We need a socket that holds a landing leg under the drone's hub plate: four per aircraft, 800 a year.

Take as datum the point where the leg's axis meets the plate's underside. The leg is a tube, 18 mm outside and 1.5 thick, leaning 20° outward. A 4.2 mm cross hole runs through it fore and aft, 27 mm from its top end. M4 screws come down through the plate 15.5 mm inboard and 20 mm outboard of the datum and reach 8 mm below it.

A plastic shell lies 22 to 24 mm below the plate. The socket passes it in a slot 27 mm wide, from 8 inboard to 32 outboard.

Worst case is a hard landing on one side: 441 N straight up at the skid, 426 mm down the leg. The leg must be replaceable, and must not work loose in vibration.

On that landing the skid pushes up 146 mm outboard, so the socket tips about its outer edge and pulls on the inner screw. The flange ends 27 mm out, and its flat face at 25.5, inside the rounded corner. The screw then holds 441 x (146 - 25.5) / 41 = 1.3 kN, which an M4 in 6061 takes.

The body is a profile milled from flat bar, 24 mm wide to pass the slot: a flange 9 thick, running into a leaning barrel 25 across and 50 long. The leg enters 36 mm.

A plain bore would let the leg rattle. So the bore is reamed to 18.1 and the lower 30 mm of the barrel is slit, 1.5 wide, in the plane in which the leg leans. The cross bolt runs square to that slit, 41 mm down the axis: it pins the leg and draws the socket shut on it. Taking out this one bolt frees the leg.

The model, in CadQuery:

```python
"""Leg socket."""

from math import cos, radians, sin, tan
import cadquery as cq

LEAD_IN = 0.5
STRUT_CROSS_HOLE = 4.2
PITCH = {2.5: 0.45, 3: 0.5, 4: 0.7, 5: 0.8, 6: 1, 8: 1.25, 10: 1.5}
SLIT = 1.5
MILL_R = 5.5
LEAN = 20
STRUT_D = 18
STRUT_SEAT = 14
STRUT_HOLE = 27
LEG_SOCKET_W, LEG_SOCKET_L, LEG_BARREL, LEG_FLANGE, LEG_SCREWS = 24, 50, 25, (-21, 27, 9), (-15.5, 20)
LEG_TAP_DEPTHS = (14, 9.5)  # the inner hole goes through, the outer one is blind
LEG_BORE, LEG_SLIT_L = STRUT_D + 0.1, 30  # the cross bolt draws the slit socket shut


def polar(r, angle, centre=(0, 0)):
    return centre[0] + r * cos(radians(angle)), centre[1] + r * sin(radians(angle))


def blind_thread(d, x, depth):
    """A tapped hole, with its drill three pitches deeper."""
    mouth = cq.Workplane("XY", origin=(x, 0, 0))
    drill = mouth.circle((d - PITCH[d]) / 2).extrude(-(depth + 3 * PITCH[d]))
    return mouth.circle(d / 2).extrude(-depth).union(drill)


def along_strut(across, down):
    """A point of the leg socket's section, measured from where the strut's axis meets the plate."""
    return polar(across, LEAN, polar(down, LEAN - 90))


LEG_SOCKET_SECTION = [(LEG_FLANGE[0], 0), (LEG_FLANGE[0], -LEG_FLANGE[2]), along_strut(-LEG_BARREL / 2, 12), along_strut(-LEG_BARREL / 2, LEG_SOCKET_L),
                      along_strut(LEG_BARREL / 2, LEG_SOCKET_L), along_strut(LEG_BARREL / 2, 30), (LEG_FLANGE[1], -LEG_FLANGE[2]), (LEG_FLANGE[1], 0)]


def xz(point, y=0):
    return point[0], y, point[1]


socket = cq.Workplane("XZ").polyline(LEG_SOCKET_SECTION).close().extrude(LEG_SOCKET_W / 2, both=True)
for k, corner in enumerate(LEG_SOCKET_SECTION):
    socket = socket.edges(cq.selectors.NearestToPointSelector(xz(corner))).fillet(MILL_R if k in (2, 5) else 1.5)

# the section's plane, leaning with the strut: x across it, y up its axis
strut = cq.Plane(origin=(0, 0, 0), xDir=xz(polar(1, LEAN)), normal=(0, -1, 0))

# strut bore with its drill point and lead-in
bore_r = LEG_BORE / 2
bore = (
    cq.Workplane(strut)
    .polyline([
        (0, -STRUT_SEAT + bore_r / tan(radians(59))),
        (bore_r, -STRUT_SEAT),
        (bore_r, -LEG_SOCKET_L + LEAD_IN),
        (bore_r + LEAD_IN, -LEG_SOCKET_L),
        (0, -LEG_SOCKET_L),
    ])
    .close()
    .revolve(360, (0, 0, 0), (0, 1, 0))
)
cross = (
    cq.Workplane(strut)
    .center(0, -(STRUT_SEAT + STRUT_HOLE))
    .circle(STRUT_CROSS_HOLE / 2)
    .extrude(LEG_SOCKET_W, both=True)
)
slit = (
    cq.Workplane(strut)
    .center(0, LEG_SLIT_L / 2 - LEG_SOCKET_L)
    .rect(2 * LEG_BARREL, LEG_SLIT_L)
    .extrude(SLIT / 2, both=True)
)
inner_hole = cq.Workplane("XY", origin=(LEG_SCREWS[0], 0, 0)).circle(4 / 2).extrude(-LEG_TAP_DEPTHS[0])

result = (
    socket
    .cut(bore)
    .cut(cross)
    .cut(slit)
    .cut(inner_hole)
    .cut(blind_thread(4, LEG_SCREWS[1], LEG_TAP_DEPTHS[1]))
)
```
